Between the third gear and the output of a miniature servo, one compound gear has to slow the motion 9:1, 3:1 at each of its two meshes, and pass on 65 N·mm at stall, at up to 250 rpm. It turns on a fixed 1.2 mm steel pin, between a gear hub at height 0 and a cover face at 5.34 mm. Its driver has 8 teeth (module 0.45, shift 0.4) at heights -0.25 to 1.83, and under them its own wheel, 11.22 mm across with its top at -0.25; the output wheel it drives has 27 teeth (module 0.4, shift -0.2) at 2.0 to 5.0; both stand on one axis 7.2 mm away and have a 22.5° pressure angle. The room has a radius of 5.85 mm up to 1.8 and only 2.5 mm above 2.1, it is greased and dry, and 200,000 gears are needed a year.

The small upper room decides the pinion: 9 teeth of module 0.4 are 4.56 mm across and fit the 5 mm space. At stall they carry 65 / 1.8 = 36 N before friction, about 75 MPa over the 3 mm mesh, so the gear is nylon with 30% glass. It is moulded in one shot, wheel and pinion together, which leaves no joint to slip.

The wheel has 24 teeth, is 11.34 mm across and has a 1.7 mm face. The pinion's teeth run 3.37 mm, past both ends of the output wheel, so end play hardly shortens the contact. Under its tooth roots 0.8 mm of plastic remains round the 1.25 mm bore.

A collar 2.3 mm across and 0.12 mm high ends the pinion, so that a narrow ring and not the tooth ends rubs on the cover. The gate lies in a shallow recess of the wheel's underside, in a well 0.9 mm across and 0.3 mm deep from the face. The driver's wheel passes 0.3 mm below the face, or only 0.05 mm when the end play of the gears is taken up towards each other. A stub of 0.2 mm, the most allowed, would foul it by 0.15 mm from a gate flush with the face, and from the recess's floor, 0.12 mm deep, would still stand 0.08 mm proud and touch. In the well it ends 0.1 mm inside the face.

The model, in FreeCAD:

```python
"""Fourth gear, with its pin's axis at x = y = 0 and drawn at its height in the servo: the brief's height 0 is z = 20.75."""

import FreeCAD as App
import Part
from FreeCAD import Vector
from math import acos, atan2, cos, degrees, pi, radians, sin, tan


class Mesh:
    def __init__(self, module, pinion, wheel, shift, addenda, centres, z, face):
        self.module = module
        self.pinion = pinion
        self.wheel = wheel
        self.shift = shift
        self.addenda = addenda
        self.centres = centres
        self.z = z
        self.face = face


PIN_OFFSET = 7.2
MESH_4 = Mesh(0.45, 8, 24, 0.4, (0.9, 1.0), PIN_OFFSET, 20.8, 1.7)
MESH_5 = Mesh(0.4, 9, 27, 0.2, (1.0, 0.9), PIN_OFFSET, 22.75, 3.0)
PRESSURE_ANGLE = radians(22.5)
BACKLASH = 0.04
TIP_CLEARANCE = 0.22  # modules
THRUST = 0.12
THRUST_WIDTH = 0.55
RUNNING = 0.05
BORE_BREAK = 0.1
WEB_R, WEB_RECESS = (1.5, 4.3), 0.12
GEAR_GATE = (3.0, -0.25)  # in the web; the weld line opposite then runs up inside a pinion tooth, not through a root
GATE_WELL_D, GATE_WELL_DEPTH = 0.9, 0.3  # the gate lies in a well, so that its stub, 0.2 at most, stays inside the wheel's face
OUTPUT_AXIS = (0, 0)
MIDDLE_AXIS = (0, -PIN_OFFSET)
MIDDLE_PIN_D = 1.2
FOURTH_HUB = (MESH_4.z, MESH_5.z + MESH_5.face + 2 * THRUST)


def bearing_to(a, b):
    """Direction from axis a to axis b, in degrees."""
    return degrees(atan2(b[1] - a[1], b[0] - a[0]))


def polar(r, angle):
    return Vector(r * cos(angle), r * sin(angle), 0)


def toothed(module, teeth, shift, turn, addendum, dedendum):
    """Involute spur outline with round roots; one tooth points along turn."""
    pitch_r = module * teeth / 2
    base_r, tip_r, root_r = pitch_r * cos(PRESSURE_ANGLE), pitch_r + module * (addendum + shift), pitch_r - module * (dedendum - shift)
    start_r = max(base_r, root_r + 0.3 * module)
    thickness = module * (pi / 2 + 2 * shift * tan(PRESSURE_ANGLE)) - BACKLASH / 2

    def half(r):
        roll = acos(min(base_r / r, 1))
        return thickness / (2 * pitch_r) + tan(PRESSURE_ANGLE) - PRESSURE_ANGLE - tan(roll) + roll

    def flank(points):
        curve = Part.BSplineCurve()
        curve.interpolate(points)
        return curve.toShape()

    radii = [start_r + (tip_r - start_r) * t for t in (0, 0.12, 0.35, 0.65, 1)]
    step = 2 * pi / teeth
    edges = []
    for k in range(teeth):
        a = radians(turn) + k * step
        edges += [
            flank([polar(r, a - half(r)) for r in radii]),
            Part.Arc(polar(tip_r, a - half(tip_r)), polar(tip_r, a), polar(tip_r, a + half(tip_r))).toShape(),
            flank([polar(r, a + half(r)) for r in reversed(radii)]),
            Part.Arc(polar(start_r, a + half(start_r)), polar(root_r, a + step / 2), polar(start_r, a + step - half(start_r))).toShape(),
        ]
    return Part.Face(Part.Wire(edges))


def pinion_outline(mesh, turn):
    own, mate = mesh.addenda
    return toothed(mesh.module, mesh.pinion, mesh.shift, turn, own, mate + TIP_CLEARANCE)


def wheel_outline(mesh, axis, driver):
    mate, own = mesh.addenda
    shift = mesh.centres / mesh.module - (mesh.pinion + mesh.wheel) / 2 - mesh.shift
    return toothed(mesh.module, mesh.wheel, shift, bearing_to(axis, driver) + 180 / mesh.wheel, own, mate + TIP_CLEARANCE)


def rim(part, axis, d, z):
    """The circular edges of diameter d about an axis, at height z."""
    return [
        e for e in part.Edges
        if isinstance(e.Curve, Part.Circle)
        and abs(e.Curve.Radius - d / 2) < 0.02
        and (e.Curve.Center - Vector(*axis, z)).Length < 0.01
    ]


axis = MIDDLE_AXIS
driver = OUTPUT_AXIS
driven = OUTPUT_AXIS
wheel_mesh = MESH_4
pinion_mesh = MESH_5
hub = FOURTH_HUB
pin_d = MIDDLE_PIN_D

low, high = wheel_mesh.z, wheel_mesh.z + wheel_mesh.face
collar_z = hub[1] - THRUST

wheel = wheel_outline(wheel_mesh, axis, driver).extrude(Vector(0, 0, wheel_mesh.face)).translated(Vector(0, 0, low))
pinion = pinion_outline(pinion_mesh, bearing_to(axis, driven)).extrude(Vector(0, 0, collar_z - high)).translated(Vector(0, 0, high))
collar = Part.makeCylinder(pin_d / 2 + THRUST_WIDTH, THRUST, Vector(0, 0, collar_z))
gear = wheel.fuse(pinion).fuse(collar).removeSplitter()

web = Part.makeCylinder(WEB_R[1], WEB_RECESS, Vector(0, 0, low)).cut(Part.makeCylinder(WEB_R[0], WEB_RECESS, Vector(0, 0, low)))
gate_well = Part.makeCylinder(GATE_WELL_D / 2, GATE_WELL_DEPTH, Vector(*GEAR_GATE, low))
bore = Part.makeCylinder((pin_d + RUNNING) / 2, hub[1] - hub[0], Vector(0, 0, hub[0]))
gear = gear.cut(web).cut(gate_well).cut(bore).removeSplitter()
gear = gear.makeChamfer(BORE_BREAK, [e for z in hub for e in rim(gear, (0, 0), pin_d + RUNNING, z)])

result = gear
Part.show(result)
```
